- 2,000 a year, for indoor machines.
- Moves a cam plate about its axis by ±5°, pushing and pulling, and is turned by hand from its outer end.
- Datum: the middle of a slot in a swivelling anchor. The slot is 1.7 mm wide and 10.5 mm long. Its floor lies 5.2 mm and its top 2.8 mm below the screw's axis.
- The cam plate has an M5 thread, 16 mm deep. Its mouth is 16.5 mm from the datum at the middle setting and moves 5.7 mm away or 5.9 mm nearer.
- The plate is clamped separately, so the screw carries only the setting force.

To push and pull, the screw needs a collar that the anchor holds on both faces. A disc 1.5 mm thick runs in the 1.7 mm slot, so the play on reversing is 0.2 mm. At 9.5 mm across it dips 1.95 mm into the slot and clears the floor by 0.45 mm.

The M5 stem ends 26 mm from the disc's middle. At the middle setting 9.5 mm of it is in the plate. That falls to 3.8 mm at the far setting and rises to 15.4 mm at the near one, just inside the 16 mm thread.

A 2.5 mm hexagon socket in the disc's outer face takes the key, so nothing sticks out past the disc. The screw is turned in one piece from stainless 303, which machines easily and resists rust.

CAD program (FreeCAD, mm):

```python
"""Setting screw. Its disc runs in the anchor pin, so that it moves the cam plate both ways."""

import math

import FreeCAD as App
import Part
from FreeCAD import Vector

LEAD = 0.3
SET_D = 5
SET_L = 26
SET_DISC = 9.5
SET_DISC_T = 1.5
SET_KEY = 2.5


def hole(part, diameter, depth, at, into, point=True):
    """A hole from a point on a face, along a direction; a blind one ends in the drill's point."""
    part = part.cut(Part.makeCylinder(diameter / 2, depth, at, into))
    if point:
        part = part.cut(Part.makeCone(diameter / 2, 0, 0.3 * diameter, at + into * depth, into))
    return part


def socket(part, across_flats, start, end):
    """A hexagon socket along Z."""
    radius = across_flats / 2 / math.cos(math.pi / 6)
    corners = [
        Vector(radius * math.cos(i * math.pi / 3), radius * math.sin(i * math.pi / 3), start)
        for i in range(6)
    ]
    key = Part.Face(Part.makePolygon(corners + corners[:1]))
    return part.cut(key.extrude(Vector(0, 0, end - start)))


# Half section: (radius, z)
profile = [
    (0, -SET_DISC_T / 2),
    (SET_DISC / 2 - LEAD, -SET_DISC_T / 2),
    (SET_DISC / 2, -SET_DISC_T / 2 + LEAD),
    (SET_DISC / 2, SET_DISC_T / 2 - LEAD),
    (SET_DISC / 2 - LEAD, SET_DISC_T / 2),
    (SET_D / 2, SET_DISC_T / 2),
    (SET_D / 2, SET_L - 2 * LEAD),
    (SET_D / 2 - 2 * LEAD, SET_L),
    (0, SET_L),
]
points = [Vector(r, 0, z) for r, z in profile]
section = Part.Face(Part.makePolygon(points + points[:1]))

screw = section.revolve(Vector(0, 0, 0), Vector(0, 0, 1), 360)
screw = socket(screw, SET_KEY, -SET_DISC_T / 2, SET_KEY - SET_DISC_T / 2)
screw = hole(screw, SET_KEY, SET_KEY + 1, Vector(0, 0, -SET_DISC_T / 2), Vector(0, 0, 1))

result = screw.removeSplitter()
Part.show(result)
```
